Holds the stator and the rear rotor bearing of a robot joint's motor, and carries its brake. Heights are from the front face, in mm.
- Front: a bearing plate with a pilot Ø84.96, 3 high, and twelve M5 screws on Ø100.
- Stator: Ø85, iron from 9.5 to 47.5. The windings stand 5.5 beyond each end, within Ø81. It is bonded in.
- Rear bearing: 30 x 42 x 7, front at 54, with a wave washer 0.7 high behind it that preloads the rotor.
- Brake: sits at height 64, three M4 on Ø70, each midway between two of the M5 screws. The motor's leads pass at the same radius through a 7 mm way, 30 degrees counterclockwise from one M4 screw, seen from the brake.
- Torque to hold: 5 N m from motor or brake.
- The motor's heat must get away.
- The whole goes into its housing through a bore of Ø119.
- 75 a year.

Stator, pilot and bearing must share one axis, or the air gap runs uneven. That calls for a single turned piece with its seats bored together. Aluminium 6061-T6 bar carries the heat outward and keeps the joint light; 5 N m asks little of it.

The bore is 85.04 mm, so the stator slides in with room for adhesive, up to a 1.2 mm shoulder at 47.5 mm. The same bore takes the bearing plate's pilot at the front. The wall round the stator is 3 mm.

The rear wall is 10 mm thick. It leaves 1 mm to the windings, holds the bearing in a 42 mm seat, and ends in a lip 2.3 mm thick that backs the wave washer. The depth also gives the brake's M4 threads a full hold.

The front flange is 110 mm across and 5 mm thick. It has room for the M5 screws, and passes the 119 mm bore.

The model, in build123d:

```python
"""Large motor case. z runs toward the brake, and the front face lies at z = -18."""

import math
from types import SimpleNamespace as Sizes
from build123d import *

ARM_X, ROOF_Z = 588, 734
SHOULDER_Z = 143
UPPER_ARM = 595
FOREARM = 572
ELBOW_OFFSET = 167
UPPER_ARM_ANGLE, WRIST_ANGLE = 60, 55  # of the upper arm and of axis 5, above level
JOINT_GAP = 1  # between a housing and the link that its output carries
PLAY = 0.02
LARGE = Sizes(
    name="Large", r=74.5, end_r=70.5, end=-90, top=71, wall=5, blend=4, neck=93, neck_r=69, neck_room_r=64, neck_way_r=54,
    spigot_r=59, socket=14, band=13.5, radial_m=5, radial_l=20, radial_n=12,
    lid_h=23, lid_edge=5, lid_wall=7, lid_spigot=5, lid_m=4, lid_l=20, lid_screw_r=65, lobe_r=6.5, cord=1.5, groove_r=69,
    seat=-76, seat_t=11, recess_r=68.4, pilot_r=59.5, case_m=4, case_l=16, case_screw_r=63.5, case_n=16, case_flange=5, retainer_t=8, case_sunk=4,
    roller=(70, 100, 13), nip=0.03, seal=(80, 90, 5), clamp_t=7, hollow_r=28, floor_t=23,
    ratio=120, spline_r=55, spline_t=14, teeth_r=40.6, cup=24, boss_r=26, boss_t=7, nose_r=13, boss_m=8, boss_l=30, boss_screw_r=20,
    spline_m=5, spline_l=35, spline_screw_r=50, spline_n=12, plate_t=5, plate_lip=2, motor_pilot=3, washer_t=3,
    ball=(30, 42, 7), shaft_r=14, flat=1, shaft_bore_r=11, tube_r=10, tube_bore_r=8.5, v_ring_h=6,
    steady=(20, 32, 7), ring_seat_r=9.5, hub_h=10,
    stator_r=42.5, gap_r=31.5, rotor_r=25.5, stack=38, turns=5.5, stack_z=-8.5, motor_wall=3, rear_z=36, rear_t=10,
    brake_h=18, brake_flange=4, hub_r=20, post_m=4, post_r=35, post_h=25, lead_d=7, ring_r=(19, 21, 28), board_r=56,
    loop_r=26, socket_r=44, riser_r=64, rim_flat=51, motor_socket=(30, 20, 8), motor_at=(34, -12), phase_pitch=6, phase_hole=2.7, release=(34, 4, 6),
    bus_d=6, lanes=((-4, 2), (4.5, -3.7)), speed=120, rated=178, peak=459, motor_nm=3.9, brake_nm=5, gear_size=32, phase_amps=30)
SMALL = Sizes(
    name="Small", r=45, end_r=44.5, end=-56, top=44, wall=4, blend=3, neck=58, neck_r=42.5, neck_room_r=36, neck_way_r=32,
    spigot_r=36, socket=9.5, band=9, radial_m=3, radial_l=12, radial_n=8,
    lid_h=16, lid_edge=3, lid_wall=5, lid_spigot=4, lid_m=3, lid_l=16, lid_screw_r=38, lobe_r=4.5, cord=1, groove_r=41.5,
    seat=-46, seat_t=9, recess_r=42.5, pilot_r=36.2, case_m=3, case_l=12, case_screw_r=39.2, case_n=8, case_flange=3, retainer_t=3, case_sunk=0,
    roller=(40, 65, 10), nip=0.02, seal=(45, 55, 4), clamp_t=2.5, hollow_r=16, floor_t=13,
    ratio=100, spline_r=35, spline_t=7.5, teeth_r=25.4, cup=21.5, boss_r=16, boss_t=4.5, nose_r=8, boss_m=5, boss_l=16, boss_screw_r=12,
    spline_m=3, spline_l=20, spline_screw_r=31, spline_n=12, plate_t=3, plate_lip=1, motor_pilot=2.5, washer_t=2,
    ball=(17, 26, 5), shaft_r=8, flat=0.5, shaft_bore_r=6.5, tube_r=6, tube_bore_r=5, v_ring_h=4.5,
    steady=(12, 18, 4), ring_seat_r=5.75, hub_h=6,
    stator_r=25, gap_r=17.5, rotor_r=13, stack=14, turns=3, stack_z=1.5, motor_wall=2.5, rear_z=19, rear_t=7,
    brake_h=11, brake_flange=2, hub_r=11, post_m=3, post_r=21, post_h=18, lead_d=4, ring_r=(12, 13.5, 17), board_r=32.5,
    loop_r=14.5, socket_r=23.5, riser_r=37.5, rim_flat=29.5, motor_socket=(20, 13, 5.5), motor_at=(19, -6.5), phase_pitch=3.5, phase_hole=1.9, release=(23, 3, 4.4),
    bus_d=4.5, lanes=((-1.5, 2), (1.5, -2.3)), speed=180, rated=31, peak=82, motor_nm=0.42, brake_nm=0.6, gear_size=20, phase_amps=15)
BOARD_T = 1.6
READER_T = 2
ENCODER_T = 3
ENCODER_GAP = 0.5
WAVE_T = 0.7
BAND_T = 0.5
CLOCKING = 5  # one screw of a ring stands so many degrees off its pitch, and the joint goes together one way only
POST_ANGLE = 60
MOTOR_LEAD_ANGLE = 90
for j in (LARGE, SMALL):
    j.face = j.end - JOINT_GAP  # where the driven link begins
    j.roller_z = j.seat - j.case_flange
    j.boss_z = j.roller_z + j.roller[2] + j.clamp_t
    j.floor_z, j.nose_z = (j.roller_z + j.roller[2] - depth for depth in (j.floor_t, 5))
    j.spline_z = j.boss_z + j.cup
    j.plate_z = j.spline_z + j.spline_t
    j.motor_z = j.plate_z + j.plate_t
    j.ball_z = j.plate_z + j.plate_lip
    j.brake_z = j.rear_z + j.rear_t
    j.board_z = j.brake_z + j.brake_flange + j.post_h
    j.ring_z = j.board_z - READER_T - ENCODER_GAP - ENCODER_T
    j.steady_z = j.ring_z - 0.3 - j.steady[2]
    j.case_entered = j.case_l - j.case_flange - j.retainer_t + j.case_sunk
    j.slot = j.bus_d + 0.5
    j.board_top = j.board_z + BOARD_T
    j.brake_r = j.stator_r + j.motor_wall - 1.5
    j.aside = math.sqrt(j.riser_r ** 2 - j.socket_r ** 2)  # from the neck the bus cable rises between board and wall, so far beside its socket's radius
    j.lid_bore_r = j.groove_r + 0.8 * j.cord
    j.band_r = j.neck_r - BAND_T
    j.offset = j.neck - j.face  # from one housing's axis crossing to the next
FOOT_H = SHOULDER_Z + LARGE.face
CLEAR = {2.5: 2.9, 3: 3.4, 4: 4.5, 5: 5.5, 6: 6.6, 8: 9, 10: 11, 12: 13.5}
SINK = 0.2  # countersunk heads lie this far under the face
DOWN = (Align.CENTER, Align.CENTER, Align.MAX)
X, Y, Z = Vector(1, 0, 0), Vector(0, 1, 0), Vector(0, 0, 1)


def outline(*points, on=Plane.XZ):
    """A closed sketch through (u, v) corners. A third number breaks the corner: + a chamfer, - a radius."""
    spots, corners, edges = [Vector(p[0], p[1]) for p in points], [], []
    for k, point in enumerate(points):
        size, here = point[2] if len(point) > 2 else 0, spots[k]
        back, ahead = (spots[k - 1] - here).normalized(), (spots[(k + 1) % len(spots)] - here).normalized()
        half = math.radians(back.get_angle(ahead)) / 2
        leg = size if size >= 0 else -size / math.tan(half)
        crown = here + (back + ahead).normalized() * (-size / math.sin(half) + size) if size < 0 else None
        corners.append((here + back * leg, crown, here + ahead * leg))
    for (start, crown, end), following in zip(corners, corners[1:] + corners[:1]):
        if (end - start).length > 1e-6:
            edges.append(Edge.make_three_point_arc(start, crown, end) if crown is not None else Edge.make_line(start, end))
        if (following[0] - end).length > 1e-6:
            edges.append(Edge.make_line(end, following[0]))
    return Face(Wire(edges)).moved(on.location)


def seat(point, out, across=None):
    """A place on a face, with z pointing out of it."""
    return Plane(tuple(point), x_dir=across, z_dir=out).location


def circle_of(radius, count, z=0, start=0, down=False):
    return [Rot(0, 0, start + 360 * k / count) * Pos(radius, 0, z) * Rot(180 * down, 0, 0) for k in range(count)]


def clocked(count):
    return [Rot(0, 0, (k + 0.5) * 360 / count + CLOCKING * (k == 0)) for k in range(count)]


def radial(j, radius, z):
    """The places of a socket's radial screws."""
    return [turn * Pos(radius, 0, z) * Rot(0, 90, 0) for turn in clocked(j.radial_n)]


def on(frames, places):
    return [frame * place for frame in frames for place in places]


def drill(places, d, depth):
    with Locations(*places):
        Cylinder(d / 2, depth, align=DOWN, mode=Mode.SUBTRACT)


def neck_of(j):
    return seat((j.neck, 0, 0), X, Z)


ELBOW_Y = -ELBOW_OFFSET - LARGE.face  # the socket's mouth, from the forearm's axis
ELBOW_MOUTH = seat((0, ELBOW_Y, 0), -Y, X)


def spline_screws(j, z):
    return circle_of(j.spline_screw_r, j.spline_n, z, 180 / j.spline_n)


def posts(j, z):
    return circle_of(j.post_r, 3, z, POST_ANGLE)


ARM_BASE = Pos(ARM_X, 0, ROOF_Z)


def slant(angle):
    return X.rotate(Axis.Y, -angle)


H1 = ARM_BASE * seat((0, 0, SHOULDER_Z), Z, -Y)  # the six housings
H2 = seat(H1.position - Y * LARGE.offset, -Y, slant(UPPER_ARM_ANGLE))
H3 = seat(H2.position + slant(UPPER_ARM_ANGLE) * UPPER_ARM, -Y, -slant(UPPER_ARM_ANGLE))
ELBOW = Pos(H3.position + Y * ELBOW_OFFSET)
H4 = seat(ELBOW.position + X * FOREARM, Y, -X)
H5 = seat(H4.position - Y * SMALL.offset, -slant(WRIST_ANGLE), Y)
H6 = seat(H5.position + slant(WRIST_ANGLE) * SMALL.offset, -slant(WRIST_ANGLE - 90), -slant(WRIST_ANGLE))
TOOL = H6 * Pos(0, 0, SMALL.face)
LARGE.at, SMALL.at = [H1, H2, H3], [H4, H5, H6]
LARGE.mouths = [ARM_BASE * Pos(0, 0, FOOT_H), H1 * neck_of(LARGE), ELBOW * ELBOW_MOUTH, H2 * neck_of(LARGE), H3 * neck_of(LARGE)]
SMALL.mouths = [H5 * neck_of(SMALL), H6 * neck_of(SMALL), TOOL, H4 * neck_of(SMALL)]
for j in (LARGE, SMALL):
    j.out = [mouth * Pos(0, 0, -j.face) for mouth in j.mouths[:3]]
    j.socket_screws = on(j.mouths, radial(j, j.band_r - SINK, -j.band / 2))
    j.balls = on(j.at, [Pos(0, 0, j.ball_z), Pos(0, 0, j.rear_z)])
    j.steadies = on(j.at, [Pos(0, 0, j.steady_z)])
    j.board_l = 2 * j.post_m
    j.stud = j.brake_flange + min(j.rear_t - 0.5, 2 * j.post_m)
j = LARGE

race, outer, shoulder = j.ball[1] / 2, j.stator_r + j.motor_wall, j.stack_z + j.stack
lip, bore = j.rear_z + j.ball[2] + WAVE_T, j.stator_r + PLAY
with BuildPart() as case:
    revolve(outline((bore, j.motor_z, 0.5), (j.spline_r, j.motor_z, 0.4), (j.spline_r, j.motor_z + j.plate_t, 0.4), (outer, j.motor_z + j.plate_t), (outer, j.brake_z, 0.6),
                    (race - 2, j.brake_z, 0.3), (race - 2, lip), (race, lip), (race, j.rear_z, 0.4), (bore - 1.2, j.rear_z), (bore - 1.2, shoulder), (bore, shoulder)), Axis.Z)
    drill(spline_screws(j, j.motor_z + j.plate_t), CLEAR[j.spline_m], j.plate_t)
    drill(posts(j, j.brake_z), j.post_m, j.rear_t)
    drill(circle_of(j.post_r, 1, j.brake_z, MOTOR_LEAD_ANGLE), j.lead_d, j.rear_t)

result = case.part
```
